Upper half of a small radio sender's case, worn in the palm pocket of a glove. Closing fingers must work the switch inside. 20,000 a year.

Datum: centre of the joint plane, which is also the circuit board's top face.

- Lower half: 56 × 28 mm, R4, wall 1.2.
- 2.2 mm tapping screws come from below at (2.5, ±8.6), through the board.
- Switch at (18, 0): its button stands 3.4 mm high, makes after 0.5 mm and bottoms at 1.1.
- The lower half bears the board on 1.2 mm ribs: at Y ±4.3 from X 11 to 24, and at X 23.4 across 17 mm.
- The pocket leaves 61 × 30.5 mm, and 8 mm above the joint.
- Fingers land anywhere over the switch's end.
- A 100 N grip must not harm the switch.

The lid must give under a light touch and stand firm under a hard one. A plate of 18 × 20 mm, raised 2 mm, catches the fingers. It hangs on a neck 9 mm wide, 8.4 long and 1.2 thick, cut free by a 1 mm slot.

A peg stands 0.2 mm above the button. After 1 mm of travel the switch is pressed 0.8 mm: 0.3 past its make and 0.3 short of its end. There, ribs under the plate land on the board, right over the ribs below. Once they lie flat, 100 N over about 40 mm² is 2.5 MPa.

To land flat, their ends are cut at the angle at which the bending neck sets the plate: 1.5 × (20² − 11.6²) / (20³ − 11.6³) = 0.062 rad, or 3.5°. At rest they stand 0.56 mm above the board at X 11 and 1.36 mm at X 24. Cut at 2.9°, as if the plate hinged at the neck's root, the outer ends would land first, with the inner ones still 0.1 mm up. A hard grip that forced them flat would then strain the neck's root by 4 × 0.05 × 0.6 / 8.4 = 1.4%, about 33 MPa and too near ABS's yield for a key.

With the ends cut to suit, the travel strains the neck's root by 3 × 20 × 0.6 / (20³ − 11.6³) = 0.56%, about 13 MPa in ABS, and takes some 1.4 N besides the switch's own force.

The case is injection moulded, and the core cuts the slot. Two bosses take the screws. Overall height is 7.8 mm.

CAD program (build123d, mm):

```python
"""Sender lid. Its raised plate gives under the closing fingers, wherever they land on it, and presses the switch 0.3 past its make. Its ribs then
land flat on the board, 0.3 before the switch bottoms, and a grip of 100 N goes through 40 mm2 of them into the base."""

import math
from functools import cache
from build123d import *

DRAFT = 1
CASE_W, CASE_L, CASE_R, CASE_WALL, CASE_SEAM, CASE_H = 56, 28, 4, 1.2, 4, 9.8
SENDER_SCREWS = [(2.5, -8.6), (2.5, 8.6)]
SWITCH_AT = (18, 0)
SWITCH_H = 3.4
TONGUE_ROOT, TONGUE_W, TONGUE_GAP, PLATE_FROM, PLATE_TO, PLATE_W, PLATE_RISE = -2, 9, 1, 6.4, 24.4, 20, 2
SWITCH_GAP = 0.2
KEY_TRAVEL = 1
STOP_FROM, STOP_TO, STOP_Y, STOP_W, STOP_T = 11, 24, 4.3, 17, 1.2
ROOT_ARM, PLATE_ARM = SWITCH_AT[0] - TONGUE_ROOT, SWITCH_AT[0] - PLATE_FROM  # from the switch back to either end of the neck
TONGUE_HINGE = SWITCH_AT[0] - (ROOT_ARM ** 3 - PLATE_ARM ** 3) / (ROOT_ARM ** 2 - PLATE_ARM ** 2) / 1.5  # the plate turns about this x as the neck bends
TONGUE_SWING = math.degrees(KEY_TRAVEL / (SWITCH_AT[0] - TONGUE_HINGE))
SMALL_PILOT = 1.75
SMALL_BOSS = 4.6


def sin(degrees):
    return math.sin(math.radians(degrees))


@cache
def turned(*outline):
    """A solid of revolution about Z through (radius, z)."""
    with BuildPart() as part:
        with BuildSketch(Plane.XZ):
            with BuildLine():
                Polyline(*outline, close=True)
            make_face()
        revolve(axis=Axis.Z)
    return part.part


def post(d, height, draft=DRAFT):
    """A round post on z = 0 that narrows away from it; a negative height hangs down."""
    return turned((0, 0), (d / 2, 0), (d / 2 - abs(height) * sin(draft), height), (0, height))


def pilot(d, depth):
    """The cored hole for a tapping screw, from its mouth at z = 0."""
    return post(d, depth, 0.6)


def case_form(height, inset=0):
    """Half of the sender's case, from its joint at z = 0."""
    with BuildPart() as part:
        with BuildSketch():
            RectangleRounded(CASE_W - 2 * inset, CASE_L - 2 * inset, CASE_R - inset)
        extrude(amount=height - math.copysign(inset, height), taper=2)
        fillet(part.edges().group_by(Axis.Z)[-1 if height > 0 else 0], 1.6 - inset)
    return part.part


def stop_ribs():
    """Round the switch: the ribs that the palm key lands on, and those that bear the board under them."""
    with BuildSketch() as ribs:
        with Locations((STOP_TO, -STOP_Y), (STOP_TO, STOP_Y)):
            Rectangle(STOP_TO - STOP_FROM, STOP_T, align=(Align.MAX, Align.CENTER))
        with Locations((STOP_TO, 0)):
            Rectangle(STOP_T, STOP_W, align=(Align.MAX, Align.CENTER))
    return ribs.sketch


def palm_key(margin=0):
    """A wide plate on a narrow neck that bends."""
    with BuildSketch() as key:
        with Locations(((PLATE_FROM + PLATE_TO) / 2, 0)):
            RectangleRounded(PLATE_TO - PLATE_FROM + 2 * margin, PLATE_W + 2 * margin, 2 + margin)
        with Locations((TONGUE_ROOT, 0)):
            Rectangle(PLATE_FROM - TONGUE_ROOT + 1, TONGUE_W + 2 * margin, align=(Align.MIN, Align.CENTER))
    return key.sketch


top = CASE_H - CASE_SEAM
hinge = Pos(TONGUE_HINGE, 0, top - CASE_WALL / 2)
with BuildPart() as stop:
    extrude(Pos(0, 0, top + PLATE_RISE - CASE_WALL) * stop_ribs(), top + PLATE_RISE - CASE_WALL, dir=(0, 0, -1), taper=0.6)
    split(bisect_by=Plane(hinge * Rot(0, -TONGUE_SWING, 0) * hinge.inverse()))
with BuildPart() as part:
    add(case_form(top))
    add(case_form(top, CASE_WALL), mode=Mode.SUBTRACT)
    with BuildSketch(Plane.XY.offset(top)):
        add(palm_key(TONGUE_GAP))
        add(palm_key(), mode=Mode.SUBTRACT)
    extrude(amount=-CASE_WALL, mode=Mode.SUBTRACT)
    for inset, mode in ((0, Mode.ADD), (CASE_WALL, Mode.SUBTRACT)):
        with BuildSketch(Plane.XY.offset(top - inset)):
            with Locations(((PLATE_FROM + PLATE_TO) / 2, 0)):
                RectangleRounded(PLATE_TO - PLATE_FROM - 2 * inset, PLATE_W - 2 * inset, 2 - inset)
        extrude(amount=PLATE_RISE, taper=8, mode=mode)
    with Locations((*SWITCH_AT, top + PLATE_RISE - CASE_WALL)):
        add(post(2.2, SWITCH_H + SWITCH_GAP + CASE_WALL - top - PLATE_RISE, 3))
    add(stop.part)
    with Locations(*[(x, y, top - CASE_WALL) for x, y in SENDER_SCREWS]):
        add(post(SMALL_BOSS, CASE_WALL - top))
    with Locations(*SENDER_SCREWS):
        add(pilot(SMALL_PILOT, top - CASE_WALL + 0.45), mode=Mode.SUBTRACT)

result = part.part
```
